The hob head of our gear hobbing machine swivels on a round disc, and spring clamps hold that disc against its slide. Please design the bolt that joins one clamp to the disc.

Measure in mm along the bolt, forward from the clamp's seating face. Behind that face the clamp has an M30 x 3.5 thread, 57 deep. In front, a 33 hole runs through the slide to 195. The disc begins at 195.04 and has a circular T-slot of 330 mean radius: neck 34 wide, lip face at 217.04, then room 74 wide up to 237.04.

The bolt goes in from the front through a 72 hole in the disc, which is also the only way to reach it for setting. The springs pull 160 kN. Oil releases them for each swivel, and the slot must then slide past with about 0.04 of play. Expect oil mist. We need 48 a year, four per machine.

The bolt carries 160 kN and can only be set with a key from the front. It is turned from quenched and tempered 42CrMo4. In the M30 thread the stress is 160,000 N / 561 mm² = 285 MPa, against a yield of about 650 in bar this thick.

The thread enters the clamp by 45 and continues 20 along the shank, so the bolt can still be screwed further in for setting.

A round head of 70 passes the 72 hole and bears on both lips at any swivel angle. It is 18 thick in a room of 20; shear round the shank is 160,000 / (π × 30 × 18) = 94 MPa. Its underside lies at 217.08, which gives the 0.04 of play.

The hexagon socket, 17 across flats and 10 deep, turns the bolt only while the clamp is released. Adhesive then locks the thread. A centre in the threaded end supports the slender 280 length in the lathe. The bolt is blackened against light rust.

The model, in OpenSCAD:

```openscad
// Clamp bolt. A key reaches its socket through the disc. It is set while the clamp is released, and its thread is locked with adhesive.

$fn = 96;
eps = 0.01;

LEAD_IN = 1;
PLAY = 0.04;

SCALE = [1350, 35, 48];
SCALE_HEAD = [110, 35, 31];
WAY_HIGH = 110;
PACK_ROOM = 30;
COLUMN_X = [-3660, -2110];
Z_WAY_FACE = COLUMN_X[1] + WAY_HIGH;
SLIDE_X = [Z_WAY_FACE + PACK_ROOM, -1835];
SLIDE_BACK = COLUMN_X[1] + SCALE[2] + SCALE_HEAD[2] + 1;
CLAMP_BOLT = [30, 45];
CLAMP_HEAD = [70, 18];
SLOT_LIP = 22;
CLAMP_SOCKET = [17, 10];
CENTRE_HOLE = 7;
DISC_X = [SLIDE_X[1] + PLAY, -1780];

lip = DISC_X[0] + SLOT_LIP + PLAY - SLIDE_BACK;
top = lip + CLAMP_HEAD[1];
flats = CLAMP_SOCKET[0];
deep = CLAMP_SOCKET[1];

// The half section of the shank and head, with a lead-in at both ends.
module clamp_bolt_section() {
    r0 = CLAMP_BOLT[0] / 2;
    r1 = CLAMP_HEAD[0] / 2;
    z0 = -CLAMP_BOLT[1];
    polygon([
        [0, z0],
        [r0 - LEAD_IN, z0],
        [r0, z0 + LEAD_IN],
        [r0, lip],
        [r1, lip],
        [r1, top - LEAD_IN],
        [r1 - LEAD_IN, top],
        [0, top]
    ]);
}

module socket() {
    translate([0, 0, top - deep])
        cylinder(r = flats / sqrt(3), h = deep + eps, $fn = 6);
}

module centre_hole() {
    translate([0, 0, -CLAMP_BOLT[1] - eps])
        cylinder(r1 = (CENTRE_HOLE + eps) * tan(30), r2 = 0, h = CENTRE_HOLE + eps);
}

difference() {
    rotate_extrude() clamp_bolt_section();
    socket();
    centre_hole();
}
```
